This is the lower half of the closed drive body of a walking toy ant; 200,000 a year. Sizes are in mm from the crankshaft's middle, x forward, z up. The upper shell meets it at z = 0, with four 1.7 mm screws from below at (18, ±12) and (-24, ±7.1) and 3.8 mm spigots 0.8 deep. It seats a 2 mm crankshaft with 4.2 mm crank hubs, a 1.5 x 16 axle at x = 7.8, a motor whose 8 x 6 can lies along z = 6, a switch of 3.7 x 8.5 at x = 18.5, two spring contacts, and three LR44 cells across x = -13.4, loaded from below through a screwed door. The door's top lies at z = -8.5; a tab 5.6 wide hooks in at its front, x = -4.5, and a captive 1.7 x 8 screw with a 4.4 long waist holds it at (-23.3, 0). A gear cover sits on the gear frame at z = 0, on 1.6 pegs at (12, ±9.3), and two 0.7 leads run beneath the crankshaft. Legs rock about x = ±18, z = 0: bore 3.92 from y = ±21.2 to ±24.7, and inside the front ones a 1.5 thick link with a 4.0 eye. A child snaps them on; each foot, at y = ±37.8, carries up to 0.3 N, and falls must be survived.

So many seats in one piece call for injection moulding, and ABS is tough enough to snap and holds its size. I part the mould at the seam, through the axes of shaft, axle and leg pins. The shaft and axle then drop into half-round seats from above, and the pins need no slides.

The pins are 3.8 mm across, for 0.12 mm of play in the hubs and 0.2 mm in the links. Their slits stand upright, in the direction of pull, and widen from 1.1 to 1.5 mm, so the prongs taper. Barbs of 0.25 mm open behind the hubs. Gussets hold the stems up, and the long rear stems are fluted to avoid thick plastic.

Inside a 1.2 mm skin, the cell bay is 12 x 16.5 mm and opens downward. A sloping lip at each end guides a cell past the contact's tip. Ribs form the gear frame and the holders, all drafted toward the floor.

The part in CadQuery (millimetres):

```python
"""Lower shell."""

import math
import cadquery as cq

DRAFT, CORE_DRAFT = 1, 0.6  # on walls; in the contacts' deep pockets
PLAY = 0.2  # on the diameter of a pin in a link's eye
END_PLAY = 0.1
SEAT_PLAY = 0.15  # on the shafts
PIVOT_X = 18  # the fixed pins, ahead of and behind the crankshaft
LINK_T = 1.5
INNER_Y = 18.65  # middle of the inner link
OUTER_Y = INNER_Y + LINK_T + PLAY
LEG_Y = OUTER_Y + LINK_T / 2 + END_PLAY  # inner face of a leg
PIN_D, BARB, BARB_L = 3.8, 0.25, 1.05  # the barbs go in at 25 degrees and let go at 45
SLIT = (1.1, 1.5)
SLIT_Y = 19.4
HUB_L = 4.3
CUP_DEPTH = 0.8
CATCH_Y = LEG_Y + HUB_L - CUP_DEPTH
WALL = 1.2
BACK_ROWS = [(-39.7, 0.9, 0.9, 2), (-38.3, 2.7, 2.9, 2), (-34.3, 6.2, 6.5, 2), (-28.8, 9.6, 9.7, 2), (-21.5, 12.3, 12.3, 2), (-12.5, 13.1, 13.6, 2.1), (-6, 12.7, 12.9, 2.2), (-2, 12.4, 12, 2.3),
             (1, 13.1, 13, 2.2), (5, 15.2, 15.7, 2.1), (10, 16.9, 17.4, 2), (15, 17.4, 17.5, 2), (21.5, 16.1, 15.7, 2), (27.3, 12.3, 11.9, 2), (31.2, 7, 6.9, 2), (32.7, 2.2, 2.2, 2)]
BELLY_ROWS = [(-31, 2.2, 1.7, 2.2), (-29.6, 5.8, 5, 2.4), (-26.3, 9.5, 8.8, 2.7), (-21.5, 12, 11.4, 3), (-12.5, 13.1, 12.3, 3.2), (-6, 12.7, 12.3, 3.1), (-2, 12.4, 12.2, 2.9),
              (1, 13.1, 12.3, 2.7), (5, 15.2, 12.6, 2.5), (10, 16.9, 13, 2.4), (15, 17.4, 13.1, 2.4), (21.5, 16.1, 12.4, 2.4), (27.3, 12.3, 9.9, 2.3), (31.2, 7, 6, 2.2), (32.7, 2.2, 1.9, 2.1)]
BAND, BAND_T = 0.25, 1  # the lower shell's rim stands out, and runs on under the tail
PANEL_W, PANEL_TOP, PANEL_FOOT, PANEL_RISE = 6.8, 11.5, -6.5, 0.45
CHEST_SLOT = (4.2, 1.4)
BOX_BACK, BOX_Y, BOX_R = -19.5, 11.9, 1.5  # the square corners of the cell box, which stand out of the belly
RIB_Y, RIB_T, RIB_H = 5.6, 1, 1.2
PAD_D, PAD_Y = 11.4, 15.2  # round pads behind the cranks
STEM_D, COLLAR_D = 4.4, 5.6
FLUTES, STEM_WEB, REAR_SLIT_Y = (13.8, 17), 1.8, 18.1  # the long rear stems are fluted, and slit through their collars
PIVOTS = [(PIVOT_X, 16.1, OUTER_Y - LINK_T / 2 - END_PLAY, SLIT_Y), (-PIVOT_X, 11.7, LEG_Y - END_PLAY, REAR_SLIT_Y)]  # x, root, shoulder, root of the slit
PILOT_D = 1.35
CLEAR_D = 1.9
HEAD_ROOM = 3.6
SCREWS = [(x, s * y) for x, y in ((18, 12), (-24, 7.1)) for s in (1, -1)]
SCREW_Z = -3.2
BOSS_D = 3.8
WELL_D = 5.8
SPIGOT = 0.8
DOOR_X, DOOR_Z, DOOR_SCREW_X, DOOR_SCREW_Z, DOOR_SCREW_L = -4.5, -8.5, -23.3, -9.6, 8
WAIST_L = 4.4
TAB_W, TAB_Z, TAB_L = 5.6, -10.85, 1.6  # the door's tab
CELL_X = -13.4
BAY, BAY_TOP, BAY_WALL = (12, 16.5), 2, 1
ROOF_Z = BAY_TOP + BAY_WALL
LIP_Z, LIP_LEAD = -6.6, 29  # the slope at each end of the bay takes a cell past the tip of the contact
CONTACT_Y = 10.6
PLATE_W = 6.4
PLATE_Z = -4.5
STRIP_W = 3.4
STRIP_T = 0.2
SPUR_MODULE = 0.4
PINION_TEETH = 10
GEAR_TEETH = 29
IDLER_X = SPUR_MODULE * (PINION_TEETH + GEAR_TEETH) / 2
MOTOR_D = 8
MOTOR_L = 14.5
MOTOR_X = 2.6
SHAFT_D = 2
AXLE_D, AXLE_L = 1.5, 16
FRAME_Y, FRAME_T = 6.8, 1.1
COVER_X = (-14.2, 15.5)
PEG, PEG_D = (12, 9.3), 1.6
FENCE_X, FENCE_GAP, FENCE_TOP = (-2.5, 3.5), 1.6, -1.4  # a channel for two leads, which the crankshaft closes
SWITCH = (3.7, 8.5, 3.5)
SWITCH_X = 18.5
SWITCH_Z = -8.8
DISH, DISH_FLARE = (6, 11), 35  # floor of the finger dish, in which the knob stands 2.9 high
CRANK_HUB = 4.2
HUB_SEAT = CRANK_HUB + SEAT_PLAY  # the wall bears the hub too, so that the crankshaft cannot cock


def block(x, y, z):
    """A box between the limits x, y and z."""
    (x0, x1), (y0, y1), (z0, z1) = sorted(x), sorted(y), sorted(z)
    return cq.Workplane(origin=(x0, y0, z0)).box(x1 - x0, y1 - y0, z1 - z0, centered=False)


def rod(d, start, end, end_d=None):
    """A cylinder, or a cone, between two points."""
    start = cq.Vector(*start)
    way = cq.Vector(*end) - start
    if end_d:
        return cq.Workplane(obj=cq.Solid.makeCone(d / 2, end_d / 2, way.Length, start, way))
    return cq.Workplane(obj=cq.Solid.makeCylinder(d / 2, way.Length, start, way))


def post(d, x, y, free, root):
    """An upright boss or core pin, d across at its free end, with draft toward its root."""
    return rod(d, (x, y, free), (x, y, root), d + 2 * abs(root - free) * math.tan(math.radians(DRAFT)))


def pilot(x, y, floor, mouth):
    """The hole for a thread-forming screw, with little draft so that the thread is deep all along it."""
    return rod(PILOT_D - 0.05, (x, y, floor), (x, y, mouth), PILOT_D + 0.05)


def rib(x, y, free, root, draft=DRAFT):
    """An upright wall or pocket, between the limits x and y at its free end, with draft toward its root."""
    (x0, x1), (y0, y1) = sorted(x), sorted(y)
    grow = abs(root - free) * math.tan(math.radians(draft))
    ends = [cq.Wire.makePolygon([cq.Vector(x0 - g, y0 - g, z), cq.Vector(x1 + g, y0 - g, z), cq.Vector(x1 + g, y1 + g, z), cq.Vector(x0 - g, y1 + g, z)], close=True)
            for z, g in ((free, 0), (root, grow))]
    return cq.Workplane(obj=cq.Solid.makeLoft(ends, True))


def slit(root, tip, widths):
    """The gap between two prongs along y, in the plane x = 0. Its root is round."""
    way, (narrow, wide) = math.copysign(1, tip - root), (w / 2 for w in widths)
    return (
        cq.Workplane()
        .moveTo(narrow, root + way * narrow)
        .lineTo(wide, tip + way * 0.1)
        .lineTo(-wide, tip + way * 0.1)
        .lineTo(-narrow, root + way * narrow)
        .threePointArc((0, root), (narrow, root + way * narrow))
        .close()
        .extrude(6, both=True)
    )


def snap_pin(root, catch, slit_root, widths=SLIT):
    """A split pin along y, of one diameter from root to catch, with two barbs beyond."""
    way, r = math.copysign(1, catch - root), PIN_D / 2
    tip = catch + way * BARB_L
    barb = (
        cq.Workplane()
        .polyline([(0, catch), (r - BARB, catch), (r, catch + way * BARB), (r, catch + way * (BARB + 0.05)), (r - BARB, tip - way * 0.2), (r - 0.6, tip), (0, tip)])
        .close()
        .revolve(360, (0, 0, 0), (0, 1, 0))
    )
    return (
        rod(PIN_D, (0, root, 0), (0, catch + way * 0.2, 0))
        .union(barb.translate((BARB, 0, 0)))
        .union(barb.translate((-BARB, 0, 0)))
        .cut(slit(slit_root, tip, widths))
    )


def stations(rows, inset, count=44):
    """Evenly spaced sections on a fair curve through the rows, moved in by inset."""
    guide = cq.Edge.makeSpline([cq.Vector(*row[:3]) for row in rows])
    out = []
    for k in range(count + 1):
        x, w, h = guide.positionAt(k / count).toTuple()
        dx, dw, dh = guide.tangentAt(k / count).toTuple()
        a, b = next(pair for pair in zip(rows, rows[1:]) if x <= pair[1][0] + 1e-6)
        fullness = a[3] + (b[3] - a[3]) * (x - a[0]) / (b[0] - a[0])
        plan, side = math.hypot(dx, dw), math.hypot(dx, dh)
        row = (x + inset * (dw / plan + dh / side) / 2, w - inset * dx / plan, h - inset * dx / side, fullness)
        if min(row[1:3]) > 0.6:
            out.append(row)
    return out


def hull(up, inset=0.0):
    """The back (up = 1) or the belly (up = -1) as a solid, inset from its skin. It runs a little past the seam."""
    sections = []
    for x, w, h, n in stations(BACK_ROWS if up > 0 else BELLY_ROWS, inset):
        arch = []
        for turn in (math.radians(a) for a in range(-15, 196, 15)):
            c, s = math.cos(turn), max(math.sin(turn), 0)
            r = (abs(c) ** n + s ** n) ** (-1 / n)
            rise = r * s if s > 1e-9 else math.sin(turn)
            arch.append(cq.Vector(x, w * r * c * (1 - 0.03 * rise), up * h * rise))
        sections.append(cq.Wire.assembleEdges([cq.Edge.makeSpline(arch, parameters=list(range(len(arch)))), cq.Edge.makeLine(arch[-1], arch[0])]))
    return cq.Workplane(obj=cq.Solid.makeLoft(sections))


def crank_pads(inset=0.0):
    """The barrel across the waist whose ends lie behind the cranks; its ends lean in from the seam."""
    barrel = rod(PAD_D - 2 * inset, (0, -PAD_Y - 1, 0), (0, PAD_Y + 1, 0))
    end, lean = PAD_Y - inset, 7 * math.tan(math.radians(1))
    ends = (
        cq.Workplane("YZ", origin=(-7, 0, 0))
        .polyline([(end, 0), (end - lean, 7), (lean - end, 7), (-end, 0), (lean - end, -7), (end - lean, -7)])
        .close()
        .extrude(14)
    )
    return barrel.intersect(ends)


def chest_panel(up):
    """The narrow raised panel down the chest, on one shell."""
    w, spring = PANEL_W / 2, PANEL_TOP - PANEL_W / 2
    return (
        cq.Workplane("YZ", origin=(24, 0, 0))
        .moveTo(w - 0.15, spring)
        .lineTo(w, 0)
        .lineTo(w - 0.15, PANEL_FOOT)
        .lineTo(0.15 - w, PANEL_FOOT)
        .lineTo(-w, 0)
        .lineTo(0.15 - w, spring)
        .threePointArc((0, PANEL_TOP), (w - 0.15, spring))
        .close()
        .extrude(12)
        .intersect(hull(up, -PANEL_RISE))
    )


def chest_ribs(up):
    """Two ribs inside the chest and a short one behind the panel, before they are trimmed to the wall."""
    ribs = rib((28.5, 34), (-RIB_T / 2, RIB_T / 2), 0, up * 15)
    for s in (1, -1):
        ribs = ribs.union(rib((20, 34), (s * RIB_Y, s * (RIB_Y + RIB_T)), 0, up * 15))
    return ribs.cut(hull(up, WALL + RIB_H))


def chest_slot():
    return block((BACK_ROWS[-1][0] - 0.35, 36), (-CHEST_SLOT[0] / 2, CHEST_SLOT[0] / 2), (-CHEST_SLOT[1], 1))


def seam_band():
    """The plate at the seam: the back's outline, a little wider."""
    edge = [(x, w) for x, w, _, _ in stations(BACK_ROWS, -BAND)]
    outline = edge + [(x, -y) for x, y in reversed(edge)]
    return cq.Workplane().spline(outline, periodic=True, makeWire=True).extrude(-BAND_T)


def cell_bay(grow=0.0):
    """The pocket for three LR44 cells, open to the belly, with a lead-in at each end."""
    sections = []
    for z in (BAY_TOP + grow, LIP_Z, DOOR_Z - 1):
        lean = grow + (BAY_TOP - z) * math.tan(math.radians(DRAFT))
        x, y = BAY[0] / 2 + lean, BAY[1] / 2 + lean + max(LIP_Z - z, 0) * math.tan(math.radians(LIP_LEAD))
        sections.append(cq.Wire.makePolygon([cq.Vector(CELL_X + a * x, b * y, z) for a, b in ((-1, -1), (1, -1), (1, 1), (-1, 1))], close=True))
    return cq.Workplane(obj=cq.Solid.makeLoft(sections, True))


def contact_room(s):
    """A window for the leaf and a pocket for each edge of the plate, which stands between two jaws in front and a rib behind"""
    leaf, top = STRIP_W / 2 + PLAY, ROOF_Z + 1
    room = rib((CELL_X - leaf, CELL_X + leaf), (s * (BAY[1] / 2 - 1.3), s * (CONTACT_Y - 0.02)), LIP_Z, top, CORE_DRAFT)
    for a in (1, -1):
        room = room.union(rib((CELL_X + a * 0.7, CELL_X + a * PLATE_W / 2), (s * (CONTACT_Y - STRIP_T - 0.02), s * (CONTACT_Y + 0.8)), PLATE_Z - 1, top, CORE_DRAFT))
    return room


def cell_box(free, root):
    """The square outline of the cell box from free up to root, with draft."""
    return (
        rib((BOX_BACK, DOOR_X - 0.1), (-BOX_Y, BOX_Y), free, root)
        .edges()
        .filter(lambda e: free + 0.1 < e.Center().z < root - 0.1)
        .fillet(BOX_R)
    )


def switch_recess(grow=0.0):
    """The dish for a fingertip round the knob."""
    x, y = (size / 2 + grow * 0.6 for size in DISH)
    return rib((SWITCH_X - x, SWITCH_X + x), (-y, y), SWITCH_Z - 1.1 + grow, -15, DISH_FLARE)


def make_fittings(floor):
    """All that stands on the floor."""
    bay_front, bay_back = (CELL_X + s * (BAY[0] / 2 + BAY_WALL) for s in (1, -1))
    fittings = block((-35, DOOR_X + WALL), (-15, 15), (floor, DOOR_Z + WALL))  # deck over the door
    fittings = fittings.union(cell_bay(BAY_WALL))
    for x, y in SCREWS:
        fittings = fittings.union(post(WELL_D, x, y, 0, -15))
    fittings = fittings.union(post(BOSS_D - 0.25, DOOR_SCREW_X, 0, ROOF_Z + 2, DOOR_Z))
    fittings = fittings.union(rib((DOOR_SCREW_X, bay_back + 0.5), (-0.5, 0.5), 0, DOOR_Z))
    for s in (1, -1):
        fittings = (
            fittings
            .union(rib((SCREWS[2][0], bay_back + 0.5), (s * 5.3, s * 8.9), 0, DOOR_Z))
            .union(rib((CELL_X - PLATE_W / 2 - 1.05, CELL_X + PLATE_W / 2 + 1.05), (s * (BAY[1] / 2 + 0.5), s * 14), 0, DOOR_Z))  # holder of a contact
            .union(rib((bay_front - 0.5, COVER_X[1]), (s * FRAME_Y, s * (FRAME_Y + FRAME_T)), 0, floor))  # gear frame
            .union(rib((IDLER_X - 1.8, PEG[0] + 1.7), (s * (FRAME_Y + 0.5), s * (AXLE_L / 2 + 1.1)), 0, floor))
            .union(post(3, PEG[0], s * PEG[1], 0, floor))
            .union(rod(PEG_D, (PEG[0], s * PEG[1], 0), (PEG[0], s * PEG[1], 1.8), PEG_D - 0.15))
            .union(rib((CELL_X - 2.5, bay_front - 0.5), (s * (MOTOR_D / 2 + 0.1), s * (MOTOR_D / 2 + 1.05)), ROOF_Z + 2.4, ROOF_Z))  # motor cradle
        )
    return (
        fittings
        .union(rib((MOTOR_X - 1.1, MOTOR_X - 0.1), (-1.3, FRAME_Y + 0.5), ROOF_Z, floor).cut(block((0, 5), (MOTOR_D / 2, 9), (0, 5))))
        .union(rib((MOTOR_X - MOTOR_L - 1.1, MOTOR_X - MOTOR_L - 0.1), (-1.6, 1.6), ROOF_Z + 1.6, ROOF_Z))
        .union(rib((SWITCH_X - SWITCH[0] / 2 - 1.2, SWITCH_X + SWITCH[0] / 2 + 1.2), (-SWITCH[1] / 2 - 1.2, SWITCH[1] / 2 + 1.2), SWITCH_Z + 2.9, floor))
        .union(switch_recess(1.15))
        .union(rib(FENCE_X, (-FRAME_Y - FRAME_T - FENCE_GAP, -FRAME_Y - FRAME_T - FENCE_GAP - 0.9), FENCE_TOP, floor))
        .union(chest_ribs(-1))
        .intersect(hull(-1, WALL / 2).union(block((-30, 30), (-11, 11), (-0.5, 8))))
    )


def make_lower_shell():
    floor = -14
    shell = (
        hull(-1)
        .union(chest_panel(-1))
        .union(crank_pads())
        .cut(block((-50, 50), (-30, 30), (0, 30)))
        .union(seam_band())
        .union(cell_box(DOOR_Z, -BAND_T / 2))
        .cut(hull(-1, WALL))
        .cut(crank_pads(WALL))
        .union(make_fittings(floor))
    )
    for x, root, shoulder, slit_root in PIVOTS:
        for s in (1, -1):
            gusset = (  # under the stem
                cq.Workplane("YZ", origin=(x, 0, 0))
                .polyline([(s * (root + 0.3), -1), (s * (shoulder - 0.5), -1), (s * (shoulder - 0.5), -2.5), (s * (root - 0.5), -5.5)])
                .close()
                .extrude(0.5, both=True)
            )
            shell = (
                shell
                .union(rod(STEM_D, (x, s * root, 0), (x, s * shoulder, 0)))
                .union(rod(COLLAR_D, (x, s * (shoulder - 1), 0), (x, s * shoulder, 0)))
                .union(gusset)
                .union(snap_pin(s * (shoulder - 0.2), s * CATCH_Y, s * slit_root).translate((x, 0, 0)))
                .cut(slit(s * slit_root, s * (CATCH_Y + BARB_L), SLIT).translate((x, 0, 0)))
            )
            if x < 0:
                for a in (1, -1):
                    for b in (1, -1):
                        shell = shell.cut(rib((x + a * STEM_WEB / 2, x + a * 2.6), [s * y for y in FLUTES], b * STEM_WEB / 2, b * 2.6))
    shell = (
        shell
        .cut(block((-35, DOOR_X), (-15, 15), (floor, DOOR_Z)))  # room for the door
        .cut(block((DOOR_X - 1.2, DOOR_X + TAB_L + 0.3), (-TAB_W / 2 - 0.15, TAB_W / 2 + 0.15), (TAB_Z - 0.05, -6)))
        .cut(cell_bay())
        .cut(contact_room(1))
        .cut(contact_room(-1))
        .cut(chest_slot())
    )
    for x, y in SCREWS:
        shell = (
            shell
            .cut(post(HEAD_ROOM, x, y, SCREW_Z, -15))
            .cut(rod(CLEAR_D, (x, y, SCREW_Z), (x, y, 0)))
            .cut(rod(BOSS_D + 0.1, (x, y, -SPIGOT), (x, y, 0), BOSS_D + 0.25))
        )
    shell = (
        shell
        .cut(post(CLEAR_D, DOOR_SCREW_X, 0, DOOR_SCREW_Z + WAIST_L, DOOR_Z))  # room for the thread when it is backed out
        .cut(pilot(DOOR_SCREW_X, 0, DOOR_SCREW_Z + DOOR_SCREW_L + 0.7, DOOR_SCREW_Z + WAIST_L))
        .cut(post(1.6, DOOR_SCREW_X, 0, DOOR_SCREW_Z + DOOR_SCREW_L + 1.9, ROOF_Z + 2))
        .cut(rod(SHAFT_D + SEAT_PLAY, (0, -9, 0), (0, 9, 0)))
    )
    for s in (1, -1):
        shell = shell.cut(rod(HUB_SEAT, (0, s * 11, 0), (0, s * (PAD_Y + 1), 0)))
    return (
        shell
        .cut(rod(AXLE_D + 0.04, (IDLER_X, -AXLE_L / 2 - 0.1, 0), (IDLER_X, AXLE_L / 2 + 0.1, 0)))
        .cut(rib((SWITCH_X - SWITCH[0] / 2 - 0.1, SWITCH_X + SWITCH[0] / 2 + 0.1), (-SWITCH[1] / 2 - 0.1, SWITCH[1] / 2 + 0.1), SWITCH_Z, SWITCH_Z + 3.5))
        .cut(switch_recess())
        .cut(block((SWITCH_X - 1, SWITCH_X + 1), (-2.1, 2.1), (floor, SWITCH_Z + 1)))
    )


result = make_lower_shell()
```
